At the back of a servo motor, one piece holds the shaft's rear bearing and the parts of a pin brake. It also leads heat from a plate on its top into the motor frame. We build 300 a year.

Datum is the motor frame's rear face, with plus away from the motor. The frame has a 76 mm H6 bore, is 88 mm across, and has three M3 threads on an 82 mm circle at 90°, 210° and 330°. The whole motor must pass a 92 mm opening, with its leads, which leave the frame through a 14 mm notch at 155°.

The bearing, 25 × 37 × 7, lies from −2 to +5 and takes thrust both ways. The gear lets the shaft's front end run only 0.03 mm off centre.

A brake star, 58 mm across, spins from +9 to +10.9. The hub under it turns with the shaft: its neck, 28.5 mm across, reaches down to the bearing, and its flange, 41 mm across, starts at +7. A 12 mm steel guide stands 27.5 mm out at 0°, with its foot at +1, and takes blows of about 1.1 kN from the star. The plate lies on top at +14, held by three M3 standoffs on a 67 mm circle at 60°, 180° and 300°.

The 0.03 mm decides how this is made. Pilot and bearing seat are turned in one chucking from 6061-T6, which also conducts the plate's heat. The pilot is 76.03 mm, a light press in the frame, and the seat is 36.98 mm, so neither has play.

A lip at +5 and a snap ring at −2 hold the bearing both ways. A boss reaches down to −4.7 to carry the ring's groove.

Above the bearing the piece is a cup, 60 mm inside, which clears the star by 1 mm. Its rim is 7.5 mm thick, enough for the standoffs' threads. The guide's seat is bored into the floor and the rim, so the blow goes into solid metal, with 4 mm left outside.

The screws sit in a thin flange, 3 mm thick and 88 mm across. A notch in it lets the leads lie inside the 92 mm opening.

The part in CadQuery (millimetres):

```python
"""Medium bearing carrier."""

import math
import cadquery as cq

LEAD, BREAK = 0.5, 0.3  # lead-in chamfer, broken edge
CARRIER_TIGHT = 0.017
SEAT_TIGHT = 0.01
PITCH = {3: 0.5}
TAP_DRILL = {3: 2.5}
CLEAR = {3: 3.4}
BEARING_WIDTH = 7
REAR_BEARING = (25, 37, 7)
SNAP_RING, SNAP_GROOVE, SNAP_WIDTH = (2.3, 1.5), 38.2, 1.6  # snap ring SB 37: its section; diameter and width of its standard groove
CARRIER_PILOT, CARRIER_FLANGE, CARRIER_FLOOR, CARRIER_TOP = 2, 3, 6.5, 14
CARRIER_RIM, CARRIER_ROOM, CARRIER_HOLE, CARRIER_BOSS = 37.5, 30, 17, (20.5, 4.7)
CARRIER_SCREWS = (90, 210, 330)
POSTS = (60, 180, 300)
POST_CIRCLE = 33.5
LEAD_ANGLE = 155
NOTCH_CORNER = 4
SOLENOID_AT = 27.5
GUIDE = 12
GUIDE_FOOT = 1

motor = 76  # stator outside
leads = 14  # width of the notch for the motor's leads
frame_r = motor / 2 + 6
frame_circle = frame_r - 3


def corners(rows):
    """Rows of (r, z) or (r, z, chamfer) as plain corners."""
    points = []
    for k, row in enumerate(rows):
        for other in (rows[k - 1], rows[(k + 1) % len(rows)]) if len(row) > 2 else [None]:
            share = row[2] / math.dist(row[:2], other[:2]) if other else 0
            points.append(tuple(a + share * (b - a) for a, b in zip(row[:2], other or row)))
    return points


def turned(rows):
    return cq.Workplane("XZ").polyline(corners(rows)).close().revolve(360, (0, 0, 0), (0, 1, 0))


def groove_rows(inner, outer, z, width):
    z0, z1 = z - width / 2, z + width / 2
    return [(inner, z0), (outer, z0), (outer, z1), (inner, z1)]


def drill_depth(d, depth):
    return depth + 2 * PITCH[d]


def tapped(d, depth):
    """A blind tapped hole down from z = 0: the thread, the tap drill beyond it, and its point."""
    core, deep = TAP_DRILL[d] / 2, drill_depth(d, depth)
    return turned([(0, 0), (d / 2, 0), (d / 2, -depth), (core, -depth), (core, -deep), (0, -deep - 0.6 * core)])


def bearing_carrier_rows():
    """z = 0 lies on the motor frame."""
    pilot, bearing, lip, (boss, low) = motor / 2 + CARRIER_TIGHT, REAR_BEARING[1] / 2 - SEAT_TIGHT, BEARING_WIDTH - CARRIER_PILOT, CARRIER_BOSS
    return [
        (bearing, -low, BREAK), (boss, -low, LEAD), (boss, -CARRIER_PILOT), (pilot, -CARRIER_PILOT, BREAK), (pilot, 0),
        (frame_r, 0, BREAK), (frame_r, CARRIER_FLANGE, 0.2), (CARRIER_RIM, CARRIER_FLANGE),
        (CARRIER_RIM, CARRIER_TOP, BREAK), (CARRIER_ROOM, CARRIER_TOP, 0.2), (CARRIER_ROOM, CARRIER_FLOOR),
        (CARRIER_HOLE, CARRIER_FLOOR, BREAK), (CARRIER_HOLE, lip), (bearing, lip),
    ]


POST_THREAD, SNAP_Z = 5, -CARRIER_PILOT - SNAP_RING[1] / 2
SNAP_GROOVE_Z = SNAP_Z + (SNAP_WIDTH - SNAP_RING[1]) / 2  # the groove's spare width lies under the bearing's corner, and adds nothing to the rotor's end play

piece = turned(bearing_carrier_rows())
piece = piece.cut(turned(groove_rows(CARRIER_HOLE, SNAP_GROOVE / 2, SNAP_GROOVE_Z, SNAP_WIDTH)))

# the motor's leads lie in here while it passes the housing's ledge
notch = (
    cq.Workplane("XY")
    .box(20, leads, CARRIER_TOP, centered=(False, True, False))
    .edges("|Z")
    .fillet(NOTCH_CORNER)
    .translate((frame_circle, 0, 0))
    .rotate((0, 0, 0), (0, 0, 1), LEAD_ANGLE)
)
piece = piece.cut(notch)

piece = (
    piece.copyWorkplane(cq.Workplane("XY", origin=(0, 0, CARRIER_FLANGE)))
    .polarArray(frame_circle, CARRIER_SCREWS[0], 360, len(CARRIER_SCREWS))
    .hole(CLEAR[3])
)

post_hole = tapped(3, POST_THREAD).translate((POST_CIRCLE, 0, CARRIER_TOP))
for angle in POSTS:
    piece = piece.cut(post_hole.rotate((0, 0, 0), (0, 0, 1), angle))

# seat of the brake pin's guide
guide_seat = cq.Workplane("XY", origin=(SOLENOID_AT, 0, GUIDE_FOOT)).circle(GUIDE / 2).extrude(CARRIER_TOP)
piece = piece.cut(guide_seat)

result = piece
```
